A flat motor needs a housing that holds its stator, joins its two end brackets and takes away about 110 W. From the front face, the stator lies 13 to 39 mm back. It is 190.09 mm across and has a 4 mm keyway, 3 mm deep, toward the connector side. The front bracket enters with a 187.98 mm spigot, the rear one, 51 mm back, with 190.98 mm; both are 6 mm long and carry O-rings. M8 screws come from both ends on a 226 mm circle at 60°, 150°, 240° and 330°. Four M12 heads need clear space behind the front bracket on the diagonals of a 235 mm circle, and all must stay within a 220 mm square. On one side a 48 mm square connector block sits 24.5 mm back, with M4 screws 12.5 mm either side of centre. Three 2.4 mm leads leave 42 mm back, and an earth lead ends under the block. Peak torque is 28.5 N m; 1,500 a year.

Aluminium carries the heat, and a gravity die casting in A356 gives the notched outline directly, with 0.5° of draft. It is 216 mm across flats. Notches of 15.5 mm radius stand round the M12 holes and leave about 6 mm of wall. Shallow grooves are cast into the flats.

The bore is 190 −0.046/0 mm, so the heated frame shrinks on 0.09 to 0.14 mm tight over retaining compound. Peak torque is only 28.5/0.095 = 300 N at that surface, and a radial 4 mm hole takes a spring pin into the keyway. The front register is 188 mm, so its step stops the stator; the rear one is 191 mm, so the stator can pass. All three are bored in one chucking.

M8 threads are 19 mm deep at each end. The block's seat is milled flat, with two M4 holes for the block, one for the earth lead, and a 14 × 5.6 mm window straight over the leads.

CAD program (CadQuery, mm):

```python
"""Frame. z = 0 is its front face, the rear lies toward -z, and +y points to the connector block.

FRAME_Z, STACK_Z, BLOCK_Z, LEAD_WINDOW_Z and the z in EARTH_AT count from the motor's mounting face, 18 mm in front of the frame."""

import math
import cadquery as cq

PITCH = {2.5: 0.45, 3: 0.5, 4: 0.7, 5: 0.8, 8: 1.25}
TAP_DRILL = {2.5: 2.05, 3: 2.5, 4: 3.3, 5: 4.2, 8: 6.8}
RUN_OUT = 2.5  # pitches of drilled hole under a blind thread
DRILL_POINT = 140
EDGE = 0.5  # chamfer on machined edges
BODY = 216  # across flats
FLAT = 135
NOTCH_R = 15.5
BODY_CORNER_R = 2
GROOVE_W = 5
GROOVE_DEPTH = 2
GROOVE_AT = (47.5, 58)  # from the middle of a flat
FRAME_Z = -18
FRAME_L = 51
FRAME_DRAFT = 0.5  # so that the frame leaves its die
SEAM = 0.6  # chamfer at the body's joints
BOLT_CIRCLE = 226
BOLT_ANGLE = 60
BOLT = 8
BOLT_DEPTH = 19  # of the thread in the frame
FRONT_REGISTER = 188
REAR_REGISTER = 191
SPIGOT_L = 6
RING_LEAD = (0.7, 1.6)  # radial and axial, where an O-ring enters
STACK_Z = -31  # its front face
STATOR_D = 190
SPRING_PIN_D = 4  # to ISO 8752; it keys the stator to the frame without play
BLOCK_Z = -42.5
BLOCK_SEAT_Y = 107.2
BLOCK = 48
BLOCK_SCREW = 4
BLOCK_SCREW_AT = 12.5
BLOCK_THREAD_DEPTH = 8.5  # in the frame
LEAD_WINDOW = (14, 5.6, 2.6)  # in the frame, between the stack and the rear spigot
LEAD_WINDOW_Z = -60
EARTH_AT = (-4, -31.5)  # x and z


def lean(height, degrees):
    """How far a drafted wall moves over its height."""
    return abs(height) * math.tan(math.radians(degrees))


def rounded_rect(width, height, radius):
    return cq.Sketch().rect(width, height).vertices().fillet(radius).reset()


def tapped_hole(thread, depth):
    """A blind tapped hole down from z = 0, with its run-out and drill point."""
    core, floor = TAP_DRILL[thread] / 2, -(depth + RUN_OUT * PITCH[thread])
    point = floor - lean(core, 90 - DRILL_POINT / 2)
    return (
        cq.Workplane("XZ")
        .polyline([(0, 0), (thread / 2, 0), (thread / 2, -depth), (core, -depth), (core, floor), (0, point)])
        .close()
        .revolve(360, (0, 0, 0), (0, 1, 0))
    )


def body_outline():
    """Four flats with a notch round each mounting hole."""
    a, b = BODY / 2, FLAT / 2
    points = [(a, -b), (a, b), (b, b), (b, a), (-b, a), (-b, b), (-a, b), (-a, -b), (-b, -b), (-b, -a), (b, -a), (b, -b)]
    return (
        cq.Sketch()
        .polygon([*points, points[0]])
        .vertices("not (>X or <X or >Y or <Y)")
        .fillet(NOTCH_R)
        .reset()
        .vertices(">X or <X or >Y or <Y")
        .fillet(BODY_CORNER_R)
        .reset()
    )


STATOR_STOP = STACK_Z - FRAME_Z
FRAME_BORE = [
    (0, -FRAME_L),
    (REAR_REGISTER / 2 + RING_LEAD[0], -FRAME_L),
    (REAR_REGISTER / 2, -FRAME_L + RING_LEAD[1]),
    (REAR_REGISTER / 2, -FRAME_L + SPIGOT_L + 1),
    (STATOR_D / 2, -FRAME_L + SPIGOT_L + 3),
    (STATOR_D / 2, STATOR_STOP),
    (FRONT_REGISTER / 2, STATOR_STOP),
    (FRONT_REGISTER / 2, -RING_LEAD[1]),
    (FRONT_REGISTER / 2 + RING_LEAD[0], 0),
    (0, 0),
]
BLOCK_SEAT = cq.Plane(origin=(0, BLOCK_SEAT_Y, BLOCK_Z - FRAME_Z), xDir=(1, 0, 0), normal=(0, 1, 0))  # its y points to the rear
BLOCK_POINTS = [(-BLOCK_SCREW_AT, 0), (BLOCK_SCREW_AT, 0)]
EARTH_POINT = (EARTH_AT[0], BLOCK_Z - EARTH_AT[1])
WINDOW_POINT = (0, BLOCK_Z - LEAD_WINDOW_Z)

frame = (
    cq.Workplane("XY")
    .placeSketch(body_outline())
    .extrude(-FRAME_L, taper=FRAME_DRAFT)
    .faces("|Z")
    .edges()
    .chamfer(SEAM)
)

# Two drafted grooves at each end of a flat
grow = lean(FRAME_L, FRAME_DRAFT)
groove = (
    cq.Workplane("XY", origin=(0, 0, -FRAME_L))
    .placeSketch(rounded_rect(2 * (GROOVE_DEPTH + grow), GROOVE_W + grow, 1))
    .extrude(FRAME_L, taper=FRAME_DRAFT)
)
for i in range(4):
    for at in GROOVE_AT:
        for side in (-1, 1):
            frame = frame.cut(groove.translate((BODY / 2, side * at, 0)).rotate((0, 0, 0), (0, 0, 1), 90 * i))

frame = frame.cut(cq.Workplane("XZ").polyline(FRAME_BORE).close().revolve(360, (0, 0, 0), (0, 1, 0)))

# Mounting holes, threaded from both ends
for diameter, start, depth in (
    (TAP_DRILL[BOLT], 0, FRAME_L),
    (BOLT, 0, BOLT_DEPTH),
    (BOLT, BOLT_DEPTH - FRAME_L, BOLT_DEPTH),
):
    frame = frame.cut(
        cq.Workplane("XY", origin=(0, 0, start))
        .polarArray(BOLT_CIRCLE / 2, BOLT_ANGLE, 360, 4)
        .circle(diameter / 2)
        .extrude(-depth)
    )

# the block's milled seat
frame = frame.cut(cq.Workplane(BLOCK_SEAT).box(BLOCK + 2, 2 * FRAME_L, GROOVE_DEPTH, centered=(True, True, False)))
frame = frame.cut(cq.Workplane(BLOCK_SEAT).circle(SPRING_PIN_D / 2).extrude(-BODY / 4))

block_hole = tapped_hole(BLOCK_SCREW, BLOCK_THREAD_DEPTH).val()
frame = frame.cut(
    cq.Workplane(BLOCK_SEAT)
    .pushPoints([*BLOCK_POINTS, EARTH_POINT])
    .eachpoint(lambda loc: block_hole.moved(loc), True)
)

window_z = LEAD_WINDOW_Z - FRAME_Z
frame = frame.cut(
    cq.Workplane(BLOCK_SEAT)
    .placeSketch(rounded_rect(*LEAD_WINDOW).moved(cq.Location(cq.Vector(*WINDOW_POINT, 0))))
    .extrude(-BODY / 4)
)
frame = frame.edges(
    cq.selectors.BoxSelector(
        (-LEAD_WINDOW[0] / 2 - 0.5, BLOCK_SEAT_Y - 0.1, window_z - LEAD_WINDOW[1] / 2 - 0.5),
        (LEAD_WINDOW[0] / 2 + 0.5, BLOCK_SEAT_Y + 0.1, window_z + LEAD_WINDOW[1] / 2 + 0.5),
    )
).chamfer(EDGE)  # where the leads enter

result = frame
```
